Twelve cables and tubes run down through the hollow middle of a robot joint, right beside a shaft that spins at up to 4930 rpm. They need a guard between.

The guard is held in the turning link, in a 28 mm hole through a 9 mm web, and turns with it by ±170°. Count depths from the web's upper face:
- from 9 to 22.5 mm, the reducer's output with a 28.4 mm hole;
- from 27 to 57 mm, the fast shaft with a 29 mm bore. The guard must not touch it and must reach past its end.

The lines are five of 5.5 to 6.5 mm, six of 3.5 mm and one of 4 mm. They slide and twist a little as the joint turns. It goes in from above. 60 a year.

The gap is narrow, so the wall must be thin and true: a tube turned from 6061 bar, with a 25 mm bore.

The lines fill about 200 of the bore's 490 mm², or 41%, so they can still shift as the joint turns. Outside, the pipe is 27.6 mm, which leaves 0.7 mm all round to the fast shaft and a wall of 1.3 mm.

Only the top 8 mm are 27.96 mm across. That length fits the web's hole and is bonded there, and the thinner rest drops through freely. A small rim, 29.6 mm across and 1.5 mm high, stops it on the web, so its depth needs no measuring.

It reaches 62 mm below the web's face, 5 mm past the end of the spinning shaft. Both mouths of the bore are chamfered, because the cables rub there.

The part in CadQuery (millimetres):

```python
"""J1 cable pipe."""

import cadquery as cq

LEAD = 0.5  # lead-in chamfers
SLIP = 0.04
SIZE25_LONG = 22
BASE_TOP = 109
J1_SEAT = 138
J1_WEB = 9
J1_PIPE = (28, 25)

J1_OUTPUT = J1_SEAT + SIZE25_LONG
PIPE_LONG = {J1_PIPE: J1_OUTPUT + J1_WEB - BASE_TOP + 2}


def pipe_profile(pipe):
    """Keeps the cables off the fast hollow shaft; it is bonded into the link."""
    outer, bore, long = pipe[0] / 2, pipe[1] / 2, PIPE_LONG[pipe]
    return [(bore + LEAD, -long), (outer - 0.2, -long), (outer - 0.2, -9), (outer - SLIP / 2, -8), (outer - SLIP / 2, 0), (outer + 0.8, 0),
            (outer + 0.8, 1.5), (bore + 1, 1.5), (bore, 0.5), (bore, LEAD - long)]


def make_cable_pipe(pipe):
    return cq.Workplane("XZ").polyline(pipe_profile(pipe)).close().revolve(360, (0, 0), (0, 1))


result = make_cable_pipe(J1_PIPE)
```
